When a robot puts its gripper away, this plate is lowered over two upright 4.5 mm pins of a bench stand, at (24, −20.5) and (−24, 20.5) mm from its centre. Above it lies the tool half of a changer, Ø48, with M3 threads at (±6, ±19) and 3 mm dowels at (0, ±19), and with hose fittings round its rim; below it hangs a Ø20 post with M4 threads at (±5.5, 0) and 3 mm dowels at (0, ±6.5). Gripper and part weigh 0.8 kg, and 4,000 plates are needed a year.

Changer and post have different screw patterns, so a plate between them is needed anyway, and letting it stick out gives the stand something to locate. It is flat, so it is laser cut from 4 mm 6061 sheet and then drilled and reamed on the mill. The dowel slots are milled there too, as a laser does not hold their width of 3.04 mm closely enough.

At 65 × 48 mm its corners reach past the changer. At two opposite corners, slots 5 mm wide and 6 mm deep open at the long edges and take the pins with 0.5 mm to spare.

The changer rests on the upper face, so the post's M4 screws are countersunk into it. The M3 screws come from below, outside the post.

Of the changer's two dowels, one has a reamed hole and the other a slot with 0.5 mm of room each way toward the centre. The pair sets position and angle without binding if the pitch is slightly off. The post's dowels have the same pair, with a reamed hole at (0, 6.5) and a slot at (0, −6.5). Two reamed holes leave no such room: a pitch that is off by a few hundredths of a millimetre binds.

CAD program (CadQuery, mm):

```python
"""Parking plate."""

import cadquery as cq

SLIP = 0.04
CLEARANCE = {2: 2.4, 2.5: 2.9, 3: 3.4, 4: 4.5, 6: 6.6}
COUNTERSINK = {2: 4.5, 3: 6.8, 4: 9}
PIN_D = 3  # dowels of the changer and the post
PARKING_PLATE, PARKING_RADIUS, PARKING_SLOT, PARKING_HOLES = (65, 48, 4), 3, (6, 5), [(x, y) for x in (-6, 6) for y in (-19, 19)]
PARKING_SLOTS = [(side * 24, -side * PARKING_PLATE[1] / 2) for side in (1, -1)]  # clear of the fittings and hoses above
PLATE_DOWEL_PITCH, POST_DOWEL_PITCH = 38, 13
DOWEL_FLOAT = 0.5
POST_TOP_PITCH = 11

length, width, thickness = PARKING_PLATE

plate = (
    cq.Workplane("XY")
    .rect(length, width)
    .extrude(-thickness)
    .edges("|Z")
    .fillet(PARKING_RADIUS)
)

# for the pins of the tool stand
plate = plate.cut(
    cq.Workplane("XY")
    .pushPoints(PARKING_SLOTS)
    .slot2D(2 * PARKING_SLOT[0], PARKING_SLOT[1], 90)
    .extrude(-thickness)
)

result = (
    plate
    # plate screws
    .pushPoints(PARKING_HOLES)
    .hole(CLEARANCE[3])
    # post screws
    .pushPoints([(POST_TOP_PITCH / 2, 0), (-POST_TOP_PITCH / 2, 0)])
    .cskHole(CLEARANCE[4], COUNTERSINK[4], 90)
    # changer dowel and post dowel
    .pushPoints([(0, PLATE_DOWEL_PITCH / 2), (0, POST_DOWEL_PITCH / 2)])
    .hole(PIN_D)
    # dowel slots
    .pushPoints([(0, -PLATE_DOWEL_PITCH / 2), (0, -POST_DOWEL_PITCH / 2)])
    .slot2D(2 * DOWEL_FLOAT + PIN_D + SLIP, PIN_D + SLIP, 90)
    .cutBlind(-thickness)
)
```
